A humanoid's leg hangs from a hub in a crossed-roller bearing, and something has to clamp the bearing's inner ring on that hub. Two a year.

Take the bearing's lower face as datum, on the yaw axis. The inner ring runs from 50 to 55.5 mm across. The hub's journal ends 0.1 mm above the datum, with six M3 threads, 6.9 mm deep, on a 43 mm circle. A 35.8 mm spigot goes on downward and must also centre the leg's fork, a 4 mm sheet, which the same M3 × 14 screws hold from below.

The fixed housing has a 57 mm bore, is 76 mm across, and reaches 1.5 mm below the datum. The fork sweeps under it and must not touch. A kick tilts the joint with 48 N m.

This is a ring between bearing and fork, so I turn it from 6061-T6 tube and drill it in a jig.

The outside is 54 mm. That covers 2 mm of the inner ring's face all round and stays 1.5 mm clear of the housing's bore. The bore is 36 mm, an easy fit on the 35.8 mm spigot. Because the journal ends 0.1 mm short, the screws pull the collar on to the ring and not on to the hub.

The thickness is 3.5 mm. The fork then passes 2 mm below the housing. It also suits the screws: 14 − 4 − 3.5 − 0.1 leaves 6.4 mm in the hub's 6.9 mm of thread. Six 3.4 mm holes on the 43 mm circle leave 1.8 mm of metal toward the bore. The screws pull inside the ring's 50 mm, so they dish the collar as well as squeeze it. Its bore can rise only 0.1 mm before it meets the hub, over the 7 mm in from the ring's edge. That bends it to 69,000 × 0.1 / 7 × 1.75 / 18 = 96 MPa, and 6061-T6 yields at 276 MPa, so the metal is enough.

The model, in OpenSCAD:

```openscad
// Yaw collar. Clamps the bearing's inner ring on the hub. z = 0 is the bearing's lower face, and z runs downward.

$fn = 96;

eps = 0.01;

clear_3 = 3.4;
yaw_screws = 6;
hub_d = 54;
hub_pcd = 43;
spigot_d = 36;
collar_t = 3.5;

module circle_of(pcd, count = 4, start = 45) {
    for (k = [0 : count - 1])
        rotate([0, 0, start + k * 360 / count])
            translate([pcd / 2, 0, 0])
                children();
}

module hole(d) {
    translate([0, 0, -eps])
        cylinder(d = d, h = collar_t + 2 * eps);
}

module collar() {
    difference() {
        cylinder(d = hub_d, h = collar_t);
        hole(spigot_d);
        circle_of(hub_pcd, yaw_screws, 0)
            hole(clear_3);
    }
}

collar();
```
